Right upright of a 1:12 doll's-house armchair, from castor to top of back, seen from all sides. Datum: x forward from the seat rail's shoulder, z up from the floor.

- Seat rail: butts at x 0, z 17 to 20.5, and laps the inner face to x −4.5. Shoulder 3 mm deep. A central 1 mm pin enters 2.5 mm at z 18.75.
- Arm: root 5.7 mm high; a 1 mm pin enters 2.5 mm rearward at (−23.2, 45.7).
- Cross rails: spigots 1.35 × 1.6 mm at (−2.4, 22.5) and (−47.5, 88.4), clothed to 2 mm radius.
- Back line between them, upward: 2 mm straight, 65° from upright; R42 through 42°, steepening; 39 mm straight; R14 through 35° rearward; 2 mm straight.
- Castor: 2.6 mm flange at (−6.2, 3.8), stem 0.85 × 2.1 mm.

Loads: 1.25 N rearward per spigot; 3 N castor pull. 600 a year.

The upright has to join five neighbours and still look slender. I rout it in one piece from 3 mm maple, which fills the rail's shoulder, then stain and lacquer it. Upright and leg in one piece leave no seam between them.

The front edge runs 2 mm ahead of the back line, level with the clothed rails, and ends in a small scroll round the upper one. The depth falls from about 5 mm at the seat to 2.6 mm in the upper half. Stress is highest a little above the arm, where the depth is 2.9 mm: 1.25 N at 36 mm gives 45 N mm on about 3.9 mm³, or 12 MPa.

The spigot sockets are 1.4 mm wide and 1.8 mm deep, which leaves 1.2 mm of wood outside. Edges are rounded to 0.5 mm, but the rounding passes by the rail and arm joints so that those faces stay square. The leg sweeps back to the castor, and its short grain there is the weak place.

The model, in FreeCAD:

```python
"""Right stile. Stile and rear leg in one; inward: the way along y that its sockets face.

The finished part lies on its back: the brief's x and z are turned 67° about y, round the datum's origin. y is 0 at mid-thickness.
"""

import math

import FreeCAD as App
import Part
from FreeCAD import Vector

SIDE_T = 3
EDGE_R = 0.5
CORNER_R = 0.8  # inside corners of stiles and arms keep the cutter's radius
RAIL_TOP = 20.5
RAIL_H = 3.5
RAIL_Z = RAIL_TOP - RAIL_H / 2
RAIL_LOW = RAIL_TOP - RAIL_H
DOWEL_HOLE = 1.1
DOWEL_DEEP = 2.7
ROOT_DOWEL = (-23.2, 45.7)
LOW_AXIS, LEAN, SCROLL_R = (-2.4, 22.5), 23, 2
END_FLAT, HOLLOW_R, HOLLOW_TURN, MID_FLAT, CREST_R, CREST_TURN = 2, 42, 42, 39, 14, 35
ROLL_SOCKET = 1.4
SOCKET_DEEP = 1.8
NECK_ANGLE, STILE_NOSE, KNEE, HEEL_X, TOE_X = 35, 0.6, (-5.3, RAIL_TOP), -8.8, -4.1
STILE_REAR = (-42, (-39.5, 77.3), (-35.5, 68), (-27.8, 48))
LEG_REAR, LEG_FRONT = (-80, (-4.6, 12.5), (-6.3, 7.6)), (-90, (-1.8, 8))
ROOT_L = 5.7
CASTOR_H = 3.8
REAR_STEM_X = -6.2
STEM_HOLE = 0.9
STEM_DEEP = 2.4

# headings of the back's three flats, from the seat up
LOW_WAY = 90 + LEAN + HOLLOW_TURN
MID_WAY = 90 + LEAN
TOP_WAY = MID_WAY + CREST_TURN


def polar(length, heading):
    a = math.radians(heading)
    return Vector(length * math.cos(a), length * math.sin(a), 0)


def lines(*points):
    points = [Vector(*p) for p in points]
    return [Part.LineSegment(a, b) for a, b in zip(points, points[1:])]


def arcs(start, heading, *points):
    """Arcs through the points, each tangent to the one before."""
    curves, start, way = [], Vector(*start), polar(1, heading)
    for point in points:
        point = Vector(*point)
        chord = point - start
        along = chord / chord.Length
        middle = start + (way + along) * (chord.Length / 2 / (1 + way.dot(along)))
        curves.append(Part.ArcOfCircle(start, middle, point))
        start, way = point, along * (2 * way.dot(along)) - way
    return curves


def ease(before, after):
    """Two arcs cut back at the inside corner where they meet, with an arc of CORNER_R between them."""
    corner = before.EndPoint
    one, two = before.Circle, after.Circle
    # the outline runs counterclockwise, so the cutter passes on its right
    reach_1 = one.Radius + CORNER_R * one.Axis.z
    reach_2 = two.Radius + CORNER_R * two.Axis.z
    span = two.Center - one.Center
    along = span / span.Length
    side = Vector(-along.y, along.x, 0)
    x = (reach_1**2 - reach_2**2 + span.Length**2) / (2 * span.Length)
    y = math.sqrt(reach_1**2 - x**2)
    centres = [one.Center + along * x + side * h for h in (-y, y)]
    centre = min(centres, key=lambda c: (c - corner).Length)

    end = one.Center + (centre - one.Center) * (one.Radius / reach_1)
    start = two.Center + (centre - two.Center) * (two.Radius / reach_2)
    middle = centre + (corner - centre).normalize() * CORNER_R
    return (
        Part.ArcOfCircle(one, before.FirstParameter, one.parameter(end)),
        Part.ArcOfCircle(end, middle, start),
        Part.ArcOfCircle(two, two.parameter(start), after.LastParameter),
    )


def back_line(w):
    """The ends of the flats along the line of the back, w in front of the cross rails' axes."""
    hollow, crest = HOLLOW_R - w, CREST_R + w
    p0 = Vector(*LOW_AXIS) + polar(w, LOW_WAY - 90)
    p1 = p0 + polar(END_FLAT, LOW_WAY)
    p2 = p1 + polar(hollow, LOW_WAY - 90) - polar(hollow, MID_WAY - 90)
    p3 = p2 + polar(MID_FLAT, MID_WAY)
    p4 = p3 + polar(crest, MID_WAY + 90) - polar(crest, TOP_WAY + 90)
    p5 = p4 + polar(END_FLAT, TOP_WAY)
    return p0, p1, p2, p3, p4, p5


SPINE = back_line(0)
ROLL_AXES = [SPINE[0], SPINE[-1]]


def nearest(shapes, point):
    return min(shapes, key=lambda s: (s.CenterOfMass - point).Length)


def stile_outline():
    p0, p1, p2, p3, p4, p5 = back_line(SCROLL_R)
    heel, toe = (HEEL_X, CASTOR_H), (TOE_X, CASTOR_H)
    neck = ROLL_AXES[1] + polar(SCROLL_R, NECK_ANGLE - 90)
    nose = p0 - polar(STILE_NOSE, LOW_WAY)

    scroll = arcs(p5, TOP_WAY, neck)
    rear = arcs(neck, *STILE_REAR, KNEE)
    leg = arcs(KNEE, *LEG_REAR, heel)
    scroll[-1], neck_bend, rear[0] = ease(scroll[-1], rear[0])
    rear[-1], knee_bend, leg[0] = ease(rear[-1], leg[0])

    curves = [
        *lines((0, RAIL_LOW), (0, RAIL_TOP), nose, p1),
        *arcs(p1, LOW_WAY, p2),
        *lines(p2, p3),
        *arcs(p3, MID_WAY, p4),
        *lines(p4, p5),
        *scroll,
        neck_bend,
        *rear,
        knee_bend,
        *leg,
        *lines(heel, toe),
        *reversed(arcs((0, RAIL_LOW), *LEG_FRONT, toe)),
    ]
    return Part.Wire([c.toShape() for c in curves])


def board(outline, thickness):
    low = outline.translated(Vector(0, 0, -thickness / 2))
    return Part.Face(low).extrude(Vector(0, 0, thickness))


inward = 1

# The stile is made lying in XY, with the stubs of side rail and arm.
outline = stile_outline()
rail_stub = Part.makeBox(SIDE_T, RAIL_H, SIDE_T, Vector(-SIDE_T / 2, RAIL_LOW, -SIDE_T / 2))
root_stub = (
    Part.makeBox(SIDE_T, ROOT_L, SIDE_T, Vector(-SIDE_T / 2, EDGE_R - ROOT_L / 2, -SIDE_T / 2))
    .rotated(Vector(0, 0, 0), Vector(0, 0, 1), LEAN)
    .translated(Vector(*ROOT_DOWEL))
)
stile = board(outline, SIDE_T).fuse(rail_stub).fuse(root_stub).removeSplitter()

corners = [Vector(0, RAIL_LOW), Vector(0, RAIL_TOP)]
corners += [Vector(*ROOT_DOWEL) + polar(EDGE_R + end * ROOT_L / 2, MID_WAY) for end in (-1, 1)]
stile = stile.makeFillet(CORNER_R, [nearest(stile.Edges, p) for p in corners])

# The edges are rounded along the eased line. That line runs past the joints, so their faces stay square and full.
rims = [e for e in stile.Edges if abs(abs(e.CenterOfMass.z) - SIDE_T / 2) < 1e-5]
stile = stile.makeFillet(EDGE_R, rims)
stile = stile.common(board(outline, 2 * SIDE_T)).removeSplitter()

for axis in ROLL_AXES:
    base = axis + Vector(0, 0, -inward * SIDE_T / 2)
    socket = Part.makeCylinder(ROLL_SOCKET / 2, SOCKET_DEEP, base, Vector(0, 0, inward))
    stile = stile.cut(socket)
for x, y in (ROOT_DOWEL, (0, RAIL_Z)):
    dowel = Part.makeCylinder(DOWEL_HOLE / 2, 2 * DOWEL_DEEP, Vector(x - DOWEL_DEEP, y, 0), Vector(1, 0, 0))
    stile = stile.cut(dowel)
stem = Part.makeCylinder(STEM_HOLE / 2, STEM_DEEP, Vector(REAR_STEM_X, CASTOR_H, 0), Vector(0, 1, 0))
stile = stile.cut(stem)

# stand the stile up, then lay it on its back with the long flat of its front edge level
result = stile.rotated(Vector(0, 0, 0), Vector(1, 0, 0), 90).rotated(Vector(0, 0, 0), Vector(0, 1, 0), LEAN - 90)
Part.show(result)
```
